Chips and coolant drop behind the bed, where the bow's balance spring lies. Its coils open by nearly 2 mm each as the bow sinks, and a chip caught between them would keep them from closing. Design a cover against that.

Measure from the middle of the spring's left anchor, x to the right and z up, and from the pads on the bed's rear wall, y backward. The spring is 56 mm in diameter and its axis lies at y 69. Its right end stands at x 586, z -38 with the bow down, and at x 513, z -15 with the bow fully up.

Shield it above and on its outer side from x 100 to 350. Two machined pads are there to carry the cover. They are 30 mm wide, centred at x 135 and 295, and reach from z 37 to z 75. Each has a tapped M6 hole on its centre line at z 50, 16 mm deep.

Nothing loads it but falling chips. 400 a year.

I fold the cover from one piece of 2 mm DC01 sheet, because it carries only its own weight and falling chips. It has three faces: a flange on the bed's pads, a roof over the spring, and a lip down its outer side. Below and at the ends it is open, so coolant runs off.

The roof's underside is at z 30. The spring comes closest with the bow fully up, at the cover's left end, where its top stands at z 25; that leaves about 5 mm. The lip hangs down to z -51. With the bow down the coils at the cover's right end reach from z 5 down to there, and a lip that ended at z -5 would cover only their top 10 mm.

The lip's inner face is at y 101 and the coils reach y 97, so the gap is 4 mm. On so long a lip an error of 1° in the bend moves the sheet by nearly 1 mm where the coils are widest. That would use up nearly all of a 1 mm gap, but here it leaves 3 mm. The lip also bars the spring's way in from behind, so the spring is hung first and the cover is then pushed on from behind, its roof passing over the coils.

The length is 260 mm, 5 mm more at each end than asked. One M6 screw in each pad holds the flange, 160 mm apart. The two bends also stiffen the sheet along its length, and paint keeps rust off.

The part in OpenSCAD (millimetres):

```openscad
// Spring cover. The brief's datum lies at x 405, y 103, z -145 here; the axes point the same way.

$fn = 96;
eps = 0.01;

BED_PAD = 103;  // machined pads on the rear wall
CLEAR_6 = 6.6;  // clearance hole for M6
SPRING_COVER_SCREWS = [for (x = [540, 700]) [x, BED_PAD, -95]];

span = [500, 760];  // along x
t = 2;              // sheet
radius = t;         // inside of the bends

// middle line of the sheet, in y and z; the lip reaches as low as the coils with the bow down
line = [[BED_PAD + 1, -83], [BED_PAD + 1, -114], [205, -114], [205, -196]];

// Points of an arc around c, from angle a to angle b.
function arc(c, r, a, b, n = $fn / 4) =
    [for (i = [0 : n]) let (w = a + (b - a) * i / n) c + r * [cos(w), sin(w)]];

// The section of the sheet, folded along its middle line.
module strip() {
    low = line[1] + (radius + t / 2) * [1, 1];
    high = line[2] - (radius + t / 2) * [1, 1];
    polygon(concat(
        [line[0] - [t / 2, 0]],
        arc(low, radius + t, 180, 270),
        arc(high, radius, 90, 0),
        [line[3] - [t / 2, 0], line[3] + [t / 2, 0]],
        arc(high, radius + t, 0, 90),
        arc(low, radius, 270, 180),
        [line[0] + [t / 2, 0]]
    ));
}

module cover() {
    difference() {
        translate([span[0], 0, 0])
            rotate([90, 0, 90])
                linear_extrude(span[1] - span[0])
                    strip();
        for (place = SPRING_COVER_SCREWS)
            translate(place - [0, eps, 0])
                rotate([-90, 0, 0])
                    cylinder(d = CLEAR_6, h = t + 2 * eps);
    }
}

cover();
```
